Three level beams join the upright spine of a swing arm to the tall steel chamber that it carries. Measured from the spine's flat face, 150 mm wide, two cheek plates 100 mm apart reach back from the chamber to 390 mm, and the chamber's own lug begins at 555 mm. The cheeks are 96 mm high up to 445 mm; from there their top edge climbs to 105 mm above the beam's middle. Web plates 480 mm wide stand on the beam's upper or lower side, or on both, 25 to 33 mm either side of its middle. The load hangs at 580 mm: about 10 kN for each beam in the worst case, with 3 kN of push or pull along it. The arm stands indoors, and 900 beams go into a year's machines.

To be safe I let the beam carry its 10 kN alone, without help from the webs. At the spine that is 10 × 0.58 = 5.8 kN m. An oblong tube of 100 x 120 x 6 mm, upright, has a section modulus of about 81,000 mm³, so the stress is 72 MPa, which S355 carries easily. The 3 kN along it adds about 1 MPa.

The 100 mm width fits between the cheeks. Between its rounded corners the tube's side is flat over 96 mm, just the cheeks' height up to 445 mm, so they lie flat for welding. At 470 mm the beam overlaps them by 80 mm and ends 85 mm short of the chamber's lug. Standard tube needs only a square saw cut at each end. A 25 mm hole goes through both side walls at mid-height, 190 mm from the spine, where bending hardly stresses them.

CAD program (FreeCAD, mm):

```python
"""Arm beam."""

import FreeCAD as App
import Part
from FreeCAD import Vector

X, Y = Vector(1, 0, 0), Vector(0, 1, 0)
LIGHT_WALL = 6
ARM_BEAM_W = 100
ARM_BEAM_H = 120
ARM_BEAM_L = 470
WEB_HOLES = [Vector(190, -257, 0), Vector(190, 257, 0)]
ARM_BEAM_HOLE = 25


def rounded_bar(wide, high, radius, length):
    """A bar along x, centred on the x axis, with its long edges rounded."""
    bar = Part.makeBox(length, wide, high, Vector(0, -wide / 2, -high / 2))
    long_edges = [e for e in bar.Edges if e.BoundBox.XLength > length / 2]
    return bar.makeFillet(radius, long_edges)


def box_section(wide, high, wall, length):
    outside = rounded_bar(wide, high, 2 * wall, length)
    inside = rounded_bar(wide - 2 * wall, high - 2 * wall, wall, length)
    return outside.cut(inside)


def drill(piece, points, way, diameter, depth):
    for p in points:
        piece = piece.cut(Part.makeCylinder(diameter / 2, depth, p, way))
    return piece


piece = box_section(ARM_BEAM_W, ARM_BEAM_H, LIGHT_WALL, ARM_BEAM_L)
piece = drill(piece, [X * WEB_HOLES[0].x - Y * (ARM_BEAM_W / 2)], Y, ARM_BEAM_HOLE, ARM_BEAM_W)

result = piece
Part.show(result)
```
